- Closes the right side of a bench machine and frames its side window.
- Datum: x outward from the machine's middle, y backward from the middle of its depth, z up from the bench.
- Bears on the deck's edge and a tie, both at x = 816. M4 threads at y = ±200, z = 120.25 and 797.
- Clear view wanted between deck top (z = 126.6) and tie (z = 784.3), at least 500 mm wide.
- A 3 mm pane and a 1.9 mm metal frame lie on its outside, sunk below the surface. The frame is 636 mm wide at z = 50 and 570 mm at its top, z = 812.
- The door ends at x = 765. Its front is at y = -405, its top at z = 950, with a 50 mm radius between; the cover continues this line. The sill ends at x = 768, z = 46.
- The roof's end wall stands at x = 795, y = -325 to 365, from z = 926 up.
- Room: to x = 950.
- 10 to 30 °C, wiped with 70% ethanol. 300 a year.

A shell about 900 mm high and 810 mm deep, at 300 a year, does not justify an injection tool. It is thermoformed from ABS with one 4 mm wall. Front and back walls lean 3° and outer edges have a 14 mm radius, so that the shell leaves its mould and the sheet does not thin sharply at corners.

The window recess has its floor at x = 816 to 820. This floor lies directly on the deck's edge and the tie, so four screws clamp cover, pane and frame without spacers. The recess is 30 mm deep at the bottom and 13 mm at the top, because the outer face leans inward. Its walls flare by 10° for release.

The opening runs from z = 131 to 784 and narrows from 573 to 516 mm. The screw holes are 5.5 mm: over the 677 mm between them ABS grows about 0.4 mm more than aluminium in 10 °C.

The inner edge at x = 770 leaves 5 mm to the door. A notch in the top clears the roof's end wall by 2 mm.

The part in CadQuery (millimetres):

```python
"""Right cover."""

import math
import cadquery as cq

CLEARANCE = {3: 3.4, 4: 4.5, 5: 5.5, 6: 6.6, 8: 9}


def pair(half, about=0):
    return (about - half, about + half)


DEPTH, HEIGHT = 810, 1120
PLATE = 12.7
SHEET = 1.9
PANEL_PLAY = 1
BASE_Z = 25
BASE_H = 88.9
DECK_LOW = BASE_Z + BASE_H
DECK_Z = DECK_LOW + PLATE
DECK_X = 816
TIE_Z = 797
SKIN, DRAFT, SKIRT_Z, COVER_TOP = 4, 3, 46, 950
COVER_X, COVER_WIDE, COVER_NARROW, COVER_R, COVER_NOSE, COVER_BEVEL = 770, 850, 830, 14, 50, (8, 30)
WINDOW_LOW, WINDOW_HIGH, WINDOW_TOP, WINDOW_R, WINDOW_RIM, WINDOW_SILL, SIDE_PANE = 318, 285, 812, 45, 30, 133, 3
WINDOW_X = DECK_X + SKIN
WINDOW_SCREW_D, WINDOW_SCREW_LENGTH = 4, 20
WINDOW_SCREWS = [(y, z) for y in pair(200) for z in (DECK_Z - PLATE / 2, TIE_Z)]
ROOF_Y = 20
ROOF = (795, 345)


def block(x, y, z):
    return cq.Workplane("XY", origin=(x[0], y[0], z[0])).box(x[1] - x[0], y[1] - y[0], z[1] - z[0], centered=False)


def beyond(origin, normal):
    """A large block on the far side of a plane."""
    return cq.Workplane(cq.Plane(origin, normal=normal)).box(4000, 4000, 400, centered=(True, True, False))


def drafted(outline, x, length, taper):
    """An outline in the YZ plane at x, extruded along x with a draft."""
    foot = outline.wires().val()
    tip = foot.offset2D(-length * math.tan(math.radians(taper)), "intersection")[0]
    ends = [
        foot.moved(cq.Plane.named("YZ", (x, 0, 0)).location),
        tip.moved(cq.Plane.named("YZ", (x + length, 0, 0)).location),
    ]
    return cq.Workplane(obj=cq.Solid.makeLoft(ends, True))


def window_outline(grow=0, low=SKIRT_Z + 4):
    half = lambda z: WINDOW_LOW + grow + (WINDOW_HIGH - WINDOW_LOW) * (z - SKIRT_Z) / (WINDOW_TOP - SKIRT_Z)
    top = WINDOW_TOP + grow
    return (
        cq.Sketch()
        .polygon([(-half(low), low), (half(low), low), (half(top), top), (-half(top), top), (-half(low), low)])
        .vertices(">Y")
        .fillet(WINDOW_R + grow)
        .reset()
    )


def side_body(wall=0):
    """The right side cover as a solid, less a wall; it runs on past its rim and its lower edge."""
    slope = (COVER_WIDE - COVER_NARROW) / (COVER_TOP - SKIRT_Z)
    low, start, front, top = SKIRT_Z - 40, COVER_X - 40, COVER_R - DEPTH / 2, COVER_TOP - COVER_R
    grow = 40 * math.tan(math.radians(DRAFT))
    face = lambda z: COVER_WIDE - COVER_R - slope * (z - SKIRT_Z)

    side = (
        cq.Sketch()
        .polygon([
            (front - grow, low),
            (grow - front, low),
            (grow - front, top + grow),
            (front - grow, top + grow),
            (front - grow, low),
        ])
        .vertices("<X and >Y")
        .fillet(COVER_NOSE - COVER_R)
        .reset()
    )
    a, b = (cq.Vector(face(z), front + 3 + 1.4 * bevel, z) for z, bevel in zip((SKIRT_Z, top), COVER_BEVEL))
    core = (
        drafted(side, start, COVER_WIDE - start, DRAFT)
        .cut(beyond((face(SKIRT_Z), 0, SKIRT_Z), (1, 0, slope)))
        .cut(beyond(a, cq.Vector(1, 1.4, 0).cross(b - a)))
    )

    skins = core.solids().shell(COVER_R - wall).val().Shells()
    rounded = cq.Solid.makeSolid(max(skins, key=lambda skin: skin.Area()))
    window = window_outline(4 + wall * math.tan(math.radians(40)), low - 40)
    body = (
        cq.Workplane(obj=rounded)
        .cut(drafted(window, WINDOW_X - wall, COVER_WIDE - WINDOW_X + 10, -10))
        .intersect(block((start, COVER_WIDE + 10), pair(DEPTH), (SKIRT_Z - 15, HEIGHT)))
    )

    def in_recess(e):
        c = e.Center()
        return abs(c.y) < WINDOW_LOW + 20 and SKIRT_Z + 100 < c.z < WINDOW_TOP + 20 and c.x > DECK_X - 1

    def on_rim(e):
        return in_recess(e) and e.Center().x > WINDOW_X + 1 and abs(e.tangentAt(0.5).x) < 0.5

    def on_floor(e):
        return in_recess(e) and abs(e.Center().x - (WINDOW_X - wall)) < 0.1

    body = body.edges().filter(on_rim).fillet(2.5 * SKIN - wall)
    return body.edges().filter(on_floor).fillet(SKIN + wall)


def side_opening():
    return window_outline(2 - WINDOW_RIM, WINDOW_SILL - 2).vertices("<Y").fillet(7).reset()


def make_right_cover():
    opening = cq.Workplane("YZ", origin=(DECK_X, 0, 0)).placeSketch(side_opening()).extrude(SKIN)
    screws = (
        cq.Workplane("YZ", origin=(WINDOW_X + SIDE_PANE + SHEET, 0, 0))
        .pushPoints(WINDOW_SCREWS)
        .circle((CLEARANCE[WINDOW_SCREW_D] + PANEL_PLAY) / 2)
        .extrude(-WINDOW_SCREW_LENGTH)
    )
    return (
        side_body()
        .cut(side_body(SKIN))
        .intersect(block((COVER_X, COVER_WIDE + 10), pair(DEPTH), (SKIRT_Z, HEIGHT)))
        .cut(opening)
        .cut(block((COVER_X, ROOF[0] + 2), pair(ROOF[1] + 22, ROOF_Y - 10), (COVER_TOP - 12, HEIGHT)))  # room for the roof
        .cut(screws)
    )


result = make_right_cover()
```
